When a sander's belt arm is laid flat, a steel rod on the arm comes down on the machine's base and props it. The bare rod would mark the paint and could slip, so its end needs a cap.

The rod is 14 mm across, with a 1 mm chamfer at its end, and more than 100 mm of it is free. The base is painted cast aluminium and slopes by 3.5 degrees where the rod lands.

The arm's weight and a user's push make about 39 N·m around the pivot. The rod stands 180 mm from it, so the cap carries 39 / 0.18 = 217 N. With the arm upright the rod lies level, and the cap must stay on by itself while the motor runs. The shop is dusty. One cap per machine, 3,000 a year.

Protecting paint and gripping a slope both call for rubber, and a simple cup is easily compression moulded.

The bore is 13.5 mm for a 14 mm rod. The rubber stretches by about 4 percent and holds on without glue over a depth of 13 mm. Its wall is 2.75 mm thick, which makes the cap 19 mm across; it is 17 mm long.

The floor is 4 mm thick. Inside its chamfer the rod has a face 12 mm across, or 113 mm², so the floor is pressed with 217 / 113 = 1.9 MPa. Over the same 12 mm the base falls by 12 × tan 3.5° = 0.7 mm, which the floor can take up by squeezing more on one side. The lower edge is rounded to 3 mm, so the cap doesn't land on a sharp corner.

CAD program (FreeCAD, mm):

```python
"""Rod cap."""

import FreeCAD as App
import Part
from FreeCAD import Vector

ROD_D = 14
ROD_CAP = (19, 17, 4)

d, length, floor = ROD_CAP
bore = ROD_D / 2 - 0.25

cap = Part.makeCone(d / 2 - 0.2, d / 2, length)
cap = cap.makeFillet(3, [e for e in cap.Edges if e.CenterOfMass.z < 1e-6])
cap = cap.makeFillet(1, [e for e in cap.Edges if e.CenterOfMass.z > length - 1e-6])

result = cap.cut(Part.makeCylinder(bore, length, Vector(0, 0, floor)))
Part.show(result)
```
